- Upper end of a welded compressor shell that holds helium and oil; proof pressure 27.5 bar.
- Datum: the shell's axis and its upper end. The shell is 180 mm outside, turned down to 178 over its last 8 mm.
- Three upright steel pipes pass through and are welded in: 22 mm at (−49, −29), 12 mm at (−29, 13.2) and 14 mm at (34, 22).
- The 14 mm pipe's plain shank reaches from 35 to 55 mm above the shell's end. The 22 mm pipe must stay free above 50 mm.
- A lifting lug with a flat foot, 30 × 4 mm, is welded on the axis. The compressor weighs 43 kg.
- Inside, a casting 147 mm across stands 9 mm above the shell's end.
- 1,500 a year.

A flat lid would have to be very thick at 27.5 bar, so this is a dished head, drawn from a laser-cut blank of 4 mm DC01, a steel that draws well.

The skirt is 178.3 inside. It slips over the shell's turned step for 8 mm, which centres the head and backs the weld. The crown rises 48 mm above the shell's end; at the 14 mm pipe the surface lies at 44, within that pipe's shank.

Crown radius is 186 outside and the knuckle 24. By the usual formula for dished heads the knuckle sees 2.75 × 182 × 1.5 / (2 × 4) = 94 MPa, against 140 for the sheet. Drawing thins the knuckle, so the proof test has to confirm it.

A flat 32 mm across on the axis seats the lug. The three holes are pierced upright, each 0.2 mm over its pipe. The head is painted after welding.

The part in build123d (millimetres):

```python
"""Pump top. Its rim lies on z = 0, 8 mm below the shell's upper end."""

from math import asin, cos, radians, sin, sqrt
from build123d import *

X, Y, Z = Vector(1, 0, 0), Vector(0, 1, 0), Vector(0, 0, 1)
ON = (Align.CENTER, Align.CENTER, Align.MIN)
BRAZE_GAP = 0.1
SHELL_WALL = 4
SHELL_Z = 135
PUMP_HEAD_H = 48
SHELL_SPIGOT, SHELL_LAP, HEAD_PLAY = 178, 8, 0.3  # each head slips over a turned step of the shell, which backs the seam
WRAP_PITCH = 19
WRAP_STEP, WRAP_INJECTION = 30, 20  # the involute is a chain of arcs of this many degrees; the arc at which oil enters
SUCTION_PORT = Vector(-49, -29, 0)
SUCTION_PIPE_D = 22
INJECTION_PIPE_D = 12
FILLER = Vector(34, 22, 560)
FILLER_D = 14
SUMP_Z = 125
SUMP_STUB = (15, 24)
VESSEL_WALL = 2.5
HEAD_FLAT = 16
LARGE_D, LARGE_HEAD_H, SMALL_D, SMALL_HEAD_H = 127, 34, 88.9, 26
HEAD_LAP, HEAD_SEAT = 6, 0.5  # for the heads of other vessels, which sit in a counterbore of their shell and back the seam: depth, shoulder
ACCUMULATOR_PORTS = {"return": Vector(15, 35, 0), "suction": Vector(15, -33, 0), "bypass": Vector(-30, -15, 0), "gauge": Vector(-20, 30, 0)}
BULK_DRAIN = Vector(-27, 0, 0)
MIST_OUTLET = Vector(30, 25, 0)
MIST_DRAIN = Vector(-47, 0, 0)
QUARTER, THREE_EIGHTHS, HALF, THREE_QUARTERS = (6.35, 0.9, 13), (9.53, 0.9, 19), (12.7, 0.9, 25), (19.05, 1.2, 38)  # tubes: outside, wall, bend radius


def along(point, way=Z, across=None):
    """A place whose z axis points along way; on upright faces its y axis points up."""
    way = Vector(way)
    return Location(Plane(Vector(point), across or (X if abs(way.Z) > 0.999 else Z.cross(way)), way))


def polar(radius, angle):
    return Vector(radius * cos(radians(angle)), radius * sin(radians(angle)), 0)


def boss(points, way, d, length, mode=Mode.ADD):
    with Locations(*[along(point, way) for point in points]):
        Cylinder(d / 2, length, align=ON, mode=mode)


def drill(points, way, d, depth):
    boss(points, way, d, depth, Mode.SUBTRACT)


def drill_size(d):
    return round(20 * d) / 20


def crown_radius(d, height):
    """Crown and knuckle radius of a dished head, the angle at which they meet, and the height of the crown's centre."""
    knuckle = round(0.13 * d)
    return d, knuckle, asin((d / 2 - knuckle) / (d - knuckle)), height - sqrt(d ** 2 - HEAD_FLAT ** 2)


def dome(d, height, less=0):
    """The solid under a dished head's outside, or so much less all round."""
    crown, knuckle, angle, centre = crown_radius(d, height)
    skirt = centre + (crown - knuckle) * cos(angle)
    meet = ((crown - less) * sin(angle), centre + (crown - less) * cos(angle))
    flat = (sqrt((crown - less) ** 2 - (height - less - centre) ** 2), height - less)
    with BuildPart() as solid:
        with BuildSketch(Plane.XZ):
            with BuildLine():
                Polyline(flat, (0, height - less), (0, 0), (d / 2 - less, 0), (d / 2 - less, skirt))
                RadiusArc((d / 2 - less, skirt), meet, less - knuckle)
                RadiusArc(meet, flat, less - crown)
            make_face()
        revolve(axis=Axis.Z)
    return solid.part


def dished_head(d, wall, height, ports, side_ports=()):
    """A torispherical head with a small flat, its rim on z = 0; ports are (place, hole), those in its skirt (height, way, hole)."""
    with BuildPart() as head:
        add(dome(d, height))
        add(dome(d, height, wall), mode=Mode.SUBTRACT)
        for place, hole in ports:
            drill([place], Z, hole, height)
        for z, way, hole in side_ports:
            drill([Z * z], way, hole, d)
    return head.part


def wrap_point(arc, share=0.5, aside=0):
    """A point of the wrap's middle line, or aside of it: a string unwinds from a regular polygon whose girth is the pitch."""
    side = WRAP_PITCH * WRAP_STEP / 360
    return polar(side / 2 / sin(radians(WRAP_STEP / 2)), arc * WRAP_STEP) + polar(arc * side + aside, (arc + share - 0.5) * WRAP_STEP - 90)


def port(tube):
    return drill_size(tube[0] + BRAZE_GAP)


PUMP_HEAD = (SHELL_SPIGOT + HEAD_PLAY + 2 * SHELL_WALL, SHELL_WALL, PUMP_HEAD_H + SHELL_LAP)
LARGE_HEAD, SMALL_HEAD = [(d - 2 * (VESSEL_WALL - HEAD_SEAT) - HEAD_PLAY, VESSEL_WALL, height + HEAD_LAP) for d, height in ((LARGE_D, LARGE_HEAD_H), (SMALL_D, SMALL_HEAD_H))]
HEADS = {  # diameter, wall, height, ports
    "pump bottom": (*PUMP_HEAD, [], [(SHELL_Z + SHELL_LAP - SUMP_Z, Y, SUMP_STUB[0] + 0.2)]),
    "pump top": (*PUMP_HEAD, [(SUCTION_PORT, SUCTION_PIPE_D + 0.2), (wrap_point(WRAP_INJECTION), INJECTION_PIPE_D + 0.2), (FILLER - Z * FILLER.Z, FILLER_D + 0.2)]),
    "vessel head": (*LARGE_HEAD, []),
    "accumulator top": (*LARGE_HEAD, [(place, port(tube)) for place, tube in zip(ACCUMULATOR_PORTS.values(), (HALF, THREE_QUARTERS, THREE_EIGHTHS, QUARTER))]),
    "mist separator top": (*LARGE_HEAD, [(Vector(), 20.1), (MIST_OUTLET, port(HALF)), (MIST_DRAIN, port(QUARTER))]),
    "bulk separator bottom": (*SMALL_HEAD, []),
    "bulk separator top": (*SMALL_HEAD, [(Vector(), port(HALF)), (BULK_DRAIN, port(QUARTER))]),
}

result = dished_head(*HEADS['pump top'])
```
